A pinion drives a round steering rack and at the same time pushes it away. This part backs the rack up directly opposite the pinion.

Datum: the rack's axis.

- The rack is ground steel, 19.95 mm in diameter. Its back is smooth and slides 50 mm each way at up to 57 mm/s.
- The part sits in a round hole of 18.03 mm, square to the rack, in the wall of a tube with 22 mm inside and 30 mm outside diameter.
- A threaded plug, adjustable for play, presses on it from outside, 15 mm from the axis.
- Torque on the pinion, which has a pitch radius of 13.5 mm and a 20 degree tooth angle: 30 Nm.
- Grease at assembly only. One a year.

The teeth push the rack off with 30 / 0.0135 x tan 20° = 810 N. Spread over an 18 mm round pad that is about 3 MPa, and at 57 mm/s greased phosphor bronze on ground steel suits it.

Drawn 18 mm bar fits the hole as it comes. A slug is parted off it, and a ball end mill cuts a groove of 10 mm radius across it, which gives the rack 0.05 mm on the diameter.

The back is flat, 15 mm from the axis, where the plug meets it, and leaves 5 mm of bronze behind the rack. The feet reach down to 6 mm from the axis, and are 1 mm thick at their ends. At 4.5 mm they would end in an edge only 0.07 mm thick, which can bend or break off and score the rack. Below 4.36 mm the groove is wider than the slug and nothing would be left. So the pad wraps the rack by some 53 degrees each side and steadies it sideways too.

CAD program (CadQuery, mm):

```python
"""Rack slipper. Carries the rack's smooth back opposite the pinion, so that the teeth pass no bush; its origin lies on the rack's axis."""

import math
import cadquery as cq

RACK_D = 19.95
RACK_TUBE_D = 30
SLIPPER_D = 18

SLIPPER_FOOT = 6  # leaves the feet 1 mm thick at their ends; further down they would thin out to a feather edge

slipper = (
    cq.Workplane("XY")
    .workplane(offset=SLIPPER_FOOT)
    .circle(SLIPPER_D / 2)
    .extrude(RACK_TUBE_D / 2 - SLIPPER_FOOT)
    .cut(cq.Workplane("YZ").circle(math.ceil(RACK_D) / 2).extrude(SLIPPER_D, both=True))
)

result = slipper
```
